- Job: closes the nose of a welding robot's wrist, holds the flange bearing's outer ring and carries the outer shaft seal.
- Datum: the wrist's bend axis, z = 0, z forward along the flange axis.
- Housing: front face at z = 100, 116 mm square with R26 corners; M5 threads at (±43, ±43), 12 mm deep.
- Crossed roller bearing: 90 mm outside, in a 90 mm bore, front face at z = 98. Its outer ring must be clamped without play.
- Seal: 70 x 85 x 7 mm, pressed in from the front, z = 101 to 108.
- Turning tool flange: 70 mm hub through the seal; disc 100 mm across from z = 109 to 115.
- Load: 20 N m of tilting from the torch.
- Spatter, dust and heat from the weld close by.
- 1,000 a year.

Spigot, seal seat and flange recess must share one axis, so the plate is turned from 6061-T6. Its rim is then milled to the housing's 116 mm square with R26 corners, and it is anodised.

The clamping comes from length. The 90 mm spigot reaches 2.1 mm below the plate's seating face, and the bearing's ring lies 2.0 mm deep. The plate therefore stands 0.1 mm off the housing, and its screws press on the ring and nowhere else. Flange sealant on the seating face fills this gap, which would otherwise let dust in and grease out.

Tilting by 20 N m puts 20 / (2 × 0.086) = 116 N on each of two M5 screws, so four are ample. Their heads are sunk 6 mm into the corners.

A recess, 103 mm across and 4 mm deep, takes in the turning disc's rear edge with 1.5 mm round it and 1 mm behind. This shields the seal's lip from direct spatter.

The model, in OpenSCAD:

```openscad
// Wrist plate.

$fn = 192;

eps = 0.5;

CLEAR_5 = 5.5;  // ISO 273

WRIST_FRONT = 100;
OUTER_SEAL = [70, 85, 7];
OUTER_SEAL_X = 101;

FRONT_PLATE = [-58, 58, -58, 58, 26];
NIP = 0.1;  // it stands off the housing, so that its screws clamp the bearing's ring
FRONT_PLATE_OUTSIDE = [
    [44.5, 98], [44.98, 98.5], [44.98, WRIST_FRONT + NIP],
    [72, WRIST_FRONT + NIP], [72, 112]
];
FRONT_PLATE_INSIDE = [
    [40, 98], [40, OUTER_SEAL_X], [OUTER_SEAL[1] / 2, OUTER_SEAL_X],
    [OUTER_SEAL[1] / 2, 107.5], [OUTER_SEAL[1] / 2 + 0.5, 108],
    [51.5, 108], [51.5, 112]
];

// plate screws
SCREW_SPOTS = [-43, 43];
SCREW_SEAT = 106;
SCREW_DEPTH = 6;
SCREW_SINK = 10;  // diameter of the counterbore
SCREW_OVER = 6;   // height of the metal that the counterbore passes

function reversed(points) = [for (i = [len(points) - 1 : -1 : 0]) points[i]];

module oblong(u0, u1, v0, v1, radius) {
    translate([u0 + radius, v0 + radius])
        offset(r = radius)
            square([u1 - u0 - 2 * radius, v1 - v0 - 2 * radius]);
}

// A counterbored through hole, with its seat at z = 0
module screw_hole() {
    translate([0, 0, -SCREW_DEPTH - eps])
        cylinder(d = CLEAR_5, h = SCREW_DEPTH + 2 * eps);
    cylinder(d = SCREW_SINK, h = SCREW_OVER + eps);
}

difference() {
    intersection() {
        rotate_extrude()
            polygon(concat(FRONT_PLATE_OUTSIDE, reversed(FRONT_PLATE_INSIDE)));
        translate([0, 0, 90])
            linear_extrude(height = 30)
                oblong(FRONT_PLATE[0], FRONT_PLATE[1], FRONT_PLATE[2], FRONT_PLATE[3], FRONT_PLATE[4]);
    }
    for (u = SCREW_SPOTS, v = SCREW_SPOTS)
        translate([u, v, SCREW_SEAT])
            screw_hole();
}
```
